- Holds three battery packs in a drone, each 35 × 150 × 43 mm and 490 g, side by side. They slide in from the rear. A 12 mm belt across their rear ends keeps them from sliding out, and a foam pad above holds them down.
- Datum: centre of the tray's underside, x across, y to the rear. The packs lie from y = -75 to 75, on felt and film 2.25 mm thick.
- It also backs two leg actuators, with M2.5 threads at x = ±11.5 and ±47.5, y = ±11, and four payload posts with M3 threads at (±55.5, ±97).
- A 3 g landing brings 43 N from the packs and 11.5 N m from each leg. A tie plate 16.5 mm lower shares that moment.
- Leg motor leads come up at x = ±17, y = -4 to 4, and run forward.
- A 40 mm square fan stands at (18, -100).
- 1,000 needed yearly.

One bent sheet can guide the packs and tie the legs together, so I laser-cut it from 1.52 mm aluminium 5052, which bends at a radius equal to its thickness.

The side guides stand 107.4 mm apart, 1.2 mm clear of the packs on each side, and are 21 mm high. Three tabs bent up at the front stop the packs at y = -75. A slot near the rear of each guide leaves a 5 mm bar for the belt to loop round.

The legs' moment becomes 11.5 N m / 16.5 mm = 700 N along the sheet. The floor therefore stays whole between the actuators' inner screws, at x = ±11.5, which can take this force alone at 350 N each. Just outside them, the two 5 mm slots for the leads run into the front windows and leave only 11 mm of sheet between the actuator's inner and outer screws. The four larger windows lie fore and aft of the screws.

Four arms reach out to the posts. The one beside the fan clears it by 2.7 mm.

The model, in FreeCAD:

```python
"""Battery tray."""

import FreeCAD as App
import Part
from FreeCAD import Vector
import math

SHEET_MID = 1.52
CLEAR = {2: 2.2, 2.2: 2.4, 2.5: 2.7, 2.9: 3.2, 3: 3.2, 4: 4.3}
PACK_SIZE = (35, 150, 43)
PACK_PLAY = 1.2
BELT_W = 12
BELT_Z = 6.5
BELT_BAR = 5
TRAY_WALL_H, TRAY_WALL_Y, TRAY_STOP_X, TRAY_STOP_W, TRAY_STOP_H, TRAY_LANE_X = 21, 68, 30, 14, 14, 17
PIVOT_X = 80
CASE_SCREWS = [(x, y) for x in (-32.5, -68.5) for y in (-11, 11)]
POST_X = 55.5
POST_Y = 97
YZ = App.Rotation(Vector(1, 1, 1), 120)  # x to y, y to z, z to x


def corners(x, y):
    return [(i * x, j * y) for i in (-1, 1) for j in (-1, 1)]


def box(x0, x1, y0, y1, z0, z1):
    return Part.makeBox(x1 - x0, y1 - y0, z1 - z0, Vector(x0, y0, z0))


def case_screw_spots():
    return [(i * (PIVOT_X + x), y) for i in (-1, 1) for x, y in CASE_SCREWS]


TRAY_STOP_Y = -PACK_SIZE[1] / 2 + SHEET_MID  # where the bend of the packs' front stop begins
TRAY_INSIDE = 1.5 * PACK_SIZE[0] + PACK_PLAY
TRAY_WALL_X = TRAY_INSIDE - SHEET_MID  # and that of their side guides
BELT_SLOT = (2, BELT_W + 0.6)


def tray_stops():
    return [(i * TRAY_STOP_X, TRAY_STOP_W) for i in (-1, 0, 1)]


def upright_edges(plate):
    """The edges through the thickness of a plate that lies on z = 0."""
    return [e for e in plate.Edges if abs(e.CenterOfMass.z - SHEET_MID / 2) < 0.01]


def rounded(x, y, length, width, radius):
    """A sheet-thick rectangle with round corners, centred on x, y."""
    plate = box(x - length / 2, x + length / 2, y - width / 2, y + width / 2, 0, SHEET_MID)
    return plate.makeFillet(radius, upright_edges(plate))


def link(a, b, width):
    """A sheet-thick strip from a to b with round ends."""
    a, b = Vector(*a), Vector(*b)
    along = (b - a).normalize() * (width / 2)
    side = Vector(-along.y, along.x, 0)
    outline = Part.Wire([
        Part.LineSegment(a - side, b - side).toShape(),
        Part.Arc(b - side, b + along, b + side).toShape(),
        Part.LineSegment(b + side, a + side).toShape(),
        Part.Arc(a + side, a - along, a - side).toShape(),
    ])
    return Part.Face(outline).extrude(Vector(0, 0, SHEET_MID))


def tray_wall():
    """A side guide, seen from the side: x along the packs, y up from the tray's underside."""
    foot = 2 * SHEET_MID
    wall = box(-TRAY_WALL_Y, TRAY_WALL_Y, foot, TRAY_WALL_H, 0, SHEET_MID)
    wall = wall.makeFillet(3, [e for e in upright_edges(wall) if e.CenterOfMass.y > TRAY_WALL_H - 0.01])
    holes = [link((x - 11.5, 13), (x + 11.5, 13), 9) for x in (-42, -2, 36)]
    holes.append(rounded(TRAY_WALL_Y - BELT_BAR - BELT_SLOT[0] / 2, BELT_Z + BELT_W / 2, *BELT_SLOT, 0.25))
    return wall.cut(holes)


def tray_floor():
    """The floor of the packs' channel, which also backs the leg actuators and the payload posts."""
    y = -TRAY_STOP_Y - 3
    flat = box(-TRAY_WALL_X, TRAY_WALL_X, -y, y, 0, SHEET_MID)
    pads = []
    for i, j in corners(1, 1):
        knee = (i * (TRAY_WALL_X - 6), j * (POST_Y - 14))
        pads.append(link((i * (TRAY_WALL_X - 6), j * (TRAY_WALL_Y - 4)), knee, 11))
        pads.append(link(knee, (i * POST_X, j * POST_Y), 10.9))
    for x, width in tray_stops():
        pads.append(box(x - width / 2, x + width / 2, TRAY_STOP_Y, TRAY_STOP_Y + 10, 0, SHEET_MID))
    holes = [rounded(x, y, 19, 46, 6) for x, y in corners(TRAY_LANE_X + 0.5, 41)]
    holes += [rounded(x, -8, 5, 30, 2) for x in (-TRAY_LANE_X, TRAY_LANE_X)]  # leg motor leads
    for x, y in corners(POST_X, POST_Y):
        holes.append(Part.makeCylinder(CLEAR[3] / 2, SHEET_MID, Vector(x, y, 0)))
    for x, y in case_screw_spots():
        holes.append(Part.makeCylinder(CLEAR[2.5] / 2, SHEET_MID, Vector(x, y, 0)))
    flat = flat.multiFuse(pads).removeSplitter()
    for hole in holes:
        flat = flat.cut(hole)
    return flat


t = SHEET_MID
c = math.sqrt(0.5)
bend = Part.Face(Part.Wire([
    Part.Arc(Vector(0, 0, 0), Vector(-2 * t * c, 2 * t - 2 * t * c, 0), Vector(-2 * t, 2 * t, 0)).toShape(),
    Part.LineSegment(Vector(-2 * t, 2 * t, 0), Vector(-t, 2 * t, 0)).toShape(),
    Part.Arc(Vector(-t, 2 * t, 0), Vector(-t * c, 2 * t - t * c, 0), Vector(0, t, 0)).toShape(),
    Part.LineSegment(Vector(0, t, 0), Vector(0, 0, 0)).toShape(),
]))

parts = []
for x, width in tray_stops():
    place = App.Placement(Vector(x - width / 2, TRAY_STOP_Y, 0), YZ)
    parts.append(bend.extrude(Vector(0, 0, width)).transformed(place.toMatrix()))
    parts.append(box(x - width / 2, x + width / 2, TRAY_STOP_Y - 2 * t, TRAY_STOP_Y - t, 2 * t, TRAY_STOP_H))
for i in (-1, 1):
    place = App.Placement(Vector(i * TRAY_WALL_X, -i * TRAY_WALL_Y, 0), App.Rotation(Vector(0, 0, 1), i * 90) * YZ)
    parts.append(bend.extrude(Vector(0, 0, 2 * TRAY_WALL_Y)).transformed(place.toMatrix()))
    place = App.Placement(Vector(i * (TRAY_INSIDE + t / 2) - t / 2, 0, 0), YZ)
    parts.append(tray_wall().transformed(place.toMatrix()))

result = tray_floor().multiFuse(parts).removeSplitter()
Part.show(result)
```
